Water must take heat from the oil under a pair of pump gears, with no water joint inside the gear case.

Datum: the case's joint face z = 0; midway between the shafts x = 0; shaft height y = 0. The tube enters and leaves on the +x side.

- Two compression glands for 8 mm tube seat at x = 136, y = -79, z = 18 and 50, and end at x = 154. Hoses push on beyond them.
- From the gland seats inward, each leg runs in a straight 8.5 bore to x = 74 or to the sump, whichever comes first.
- Oil surface: y = -56. Gear teeth reach down to y = -60.
- The sump's floor curves up from y = -88; at y = -83 it is clear for x = ±87.
- The tube goes in through the open joint face.
- Water at 2 bar, vacuum over the oil, up to 100 °C. 300 a year.

One unbroken hairpin puts both joints outside the case. Soft copper conducts well and bends easily, and the glands can grip it.

The tube is 8 × 1. With water at 2 bar and vacuum outside, the wall sees about 0.3 × 7 / 2 = 1 MPa, so pressure does not matter.

The legs are 32 apart to suit the glands, so the bend has a mean radius of 16, twice the tube's diameter. The tube lies from y = -83 to -75: under the oil, 15 below the teeth and about 5 above the floor.

The legs are 147 long and straight, as the bores demand, and end at x = 172, which leaves 18 for each hose. The whole hairpin is 167 long. It therefore fits into the sump first, and its legs are then pushed out through the bores from inside.

The model, in CadQuery:

```python
"""Cooling tube. A hairpin in the oil under the gears; its legs lie along X.

The origin is the centre of the bend, at x = 25, y = -79, z = 34 from the case's datum.
Y here runs along the case's z, and Z points up. The sizes named _Y are places along the case's x.
"""

import cadquery as cq

COOLER_D = 8
COOLER_T = 1
COOLER_ZS = (18, 50)
COOLER_BEND_Y = 25
COOLER_TAIL_Y = 172

r, leg = (COOLER_ZS[1] - COOLER_ZS[0]) / 2, COOLER_TAIL_Y - COOLER_BEND_Y
path = (
    cq.Workplane("XY")
    .moveTo(leg, -r)
    .lineTo(0, -r)
    .threePointArc((-r, 0), (0, r))
    .lineTo(leg, r)
)

result = (
    cq.Workplane("YZ", origin=(leg, -r, 0))
    .circle(COOLER_D / 2)
    .circle(COOLER_D / 2 - COOLER_T)
    .sweep(path)
)
```
